An M5 earthing bolt clamps an aluminium foot to an earth bar. Its hole in the foot is 5.3 mm and should be sealed at the top by a silicone O-ring, 7 mm bore and 1.5 mm cord. Design the washer that goes between the bolt's head and the foot.

The head is hexagonal, 8 mm across flats, and pulls with 4 kN when tightened. That force must reach the foot through metal, never through rubber, or the joint would slacken and its resistance rise. The ring wants a squeeze of 15 to 25%. The foot yields at 276 MPa. An upright wall stands 8.5 mm from the bolt's axis. The bolt is stainless; the place is indoors, unheated, -40 to +50 °C. We need 3,000 a year.

A step separates the two jobs: a boss takes the force, and the ring sits round it under a collar.

The boss is 1.2 mm high, so the cord, which its stretch over the boss thins from 1.5 to 1.47 mm, is squeezed by 18% and no more, however hard the bolt is tightened. It is 7.4 mm across, which stretches the ring by 6% and holds it in place while the bolt is fitted. With a 5.3 mm hole the boss bears on 20.9 mm², and 4 kN gives 191 MPa, under the foot's 276.

The collar is 10 mm across and 1 mm thick. It covers the middle of the cord and the bolt's head, and stays 3.5 mm off the wall. Its top edge is rounded by 0.4 mm.

The ring closes only the joint between collar and foot. With the ring alone, water would creep between the bolt's head and the washer, metal on metal, and down the 5.3 mm bore into the hole, so neutral-cure silicone sealant closes that path. Whoever bolts the foot to the earth bar puts a bead round the shank, close under the head, and tightens the bolt while it is wet: it fills the clearance in the bore and is pressed out from under the head, so the force still goes through metal. It can't be put on beforehand, as a cured bead would be rubber under the head.

Stainless 303 matches the bolt and cuts freely. The washer is turned and drilled from bar in one set-up, and the parting blade also cuts the boss.

The model, in CadQuery:

```python
"""Bolt washer. The boss stands on z = 0."""

import cadquery as cq

BOLT_CLEAR = 5.3  # wet sealant fills the gap round the shank as the bolt is tightened
WASHER_D, WASHER_T, WASHER_R = 10, 1, 0.4
BOSS_D, BOSS_L = 7.4, 1.2  # the washer's boss bears on the foot, metal to metal; the ring round it only seals

washer = (
    cq.Workplane("XY")
    .circle(BOSS_D / 2)
    .extrude(BOSS_L)
    .faces(">Z")
    .workplane()
    .circle(WASHER_D / 2)
    .extrude(WASHER_T)
    .faces(">Z")
    .edges()
    .fillet(WASHER_R)
    .faces(">Z")
    .workplane()
    .hole(BOLT_CLEAR)
)

result = washer
```
